- **Job:** sets the end play of a hand-cranked worm shaft and carries the dial that reads its angle.
- **Datum:** the bronze thrust face (42 mm across) on which it runs, measured outward along the shaft.
- **Shaft:** M22 × 1.5 thread from 0 to 19 mm. The collar turns with it and must stay where it is set.
- **Dial:** a ring with a 90 mm bore, from −2.7 to 20 mm. It is turned by hand to zero it, then held by an M6 thumb screw pressing inward at 12.5 mm.
- **Next part outward:** a fixed disc at 20.3 mm, which must not be touched.
- **Access for setting:** from the outer end, before the disc and dial are fitted.
- **Load:** 1.7 kN of thrust. Light oil, some coolant.
- **Volume:** 120 a year.

This is an adjusting nut whose outside is a precise seat for a dial. I turn it from C45 to 89.96 mm, so that the 90 mm dial slides round without visible shake.

It is 19 mm long, which uses the whole thread and stays 1.3 mm short of the fixed disc. In use it stands 0.04 mm off the thrust face, and that gap is the shaft's end play.

Two 6 mm holes in the outer face, on a 30 mm radius, take a pin spanner. With those the collar can be set finely and needs no flats that would break up the dial's seat.

An M8 set screw then locks it on the thread, through a soft pad that spares the flanks. The screw sits 6 mm from the thrust face. The thumb screw runs at 12.5 mm, so its flat tip passes beside the hole and not into it. The set screw lies well below the rim, under the dial.

CAD program (FreeCAD, mm):

```python
"""Lock collar. z runs outward along the shaft from the middle of the worm; the thrust face lies at z = 259."""

import FreeCAD as App
import Part
from FreeCAD import Vector

DOWN = Vector(0, 0, -1)
FRONT = Vector(0, -1, 0)
PLAY = 0.04
END_PLAY = 0.04

SLEEVE_END = 256
THRUST_T = 3
LOCK_Z = SLEEVE_END + THRUST_T + END_PLAY
LOCK_D = 90
LOCK_THREAD_D = 22
LOCK_END = 278
SET_SCREW_Y = 265  # beside the track of the dial's thumb screw


def turn(outside, bore):
    """Revolves an outside and its bore about z."""
    points = [Vector(r, 0, z) for r, z in outside + bore[::-1]]
    section = Part.Face(Part.makePolygon(points + points[:1]))
    return section.revolve(Vector(0, 0, 0), Vector(0, 0, 1), 360)


# The outside as (r, z), with chamfered corners
edge = 0.5
r = (LOCK_D - PLAY) / 2
LOCK_COLLAR = [(r - edge, LOCK_Z), (r, LOCK_Z + edge), (r, LOCK_END - edge), (r - edge, LOCK_END)]
LOCK_COLLAR_BORE = [(LOCK_THREAD_D / 2, LOCK_Z), (LOCK_THREAD_D / 2, LOCK_END)]

# Set screw
LOCK_TAP = Part.makeCylinder(8 / 2, (LOCK_D - LOCK_THREAD_D) / 2 + 2, Vector(0, LOCK_D / 2, SET_SCREW_Y), FRONT)

# Pin spanner
LOCK_HOLES = [Part.makeCylinder(6 / 2, 6, Vector(x, 0, LOCK_END), DOWN) for x in (30, -30)]

result = turn(LOCK_COLLAR, LOCK_COLLAR_BORE).cut([LOCK_TAP, *LOCK_HOLES])
Part.show(result)
```
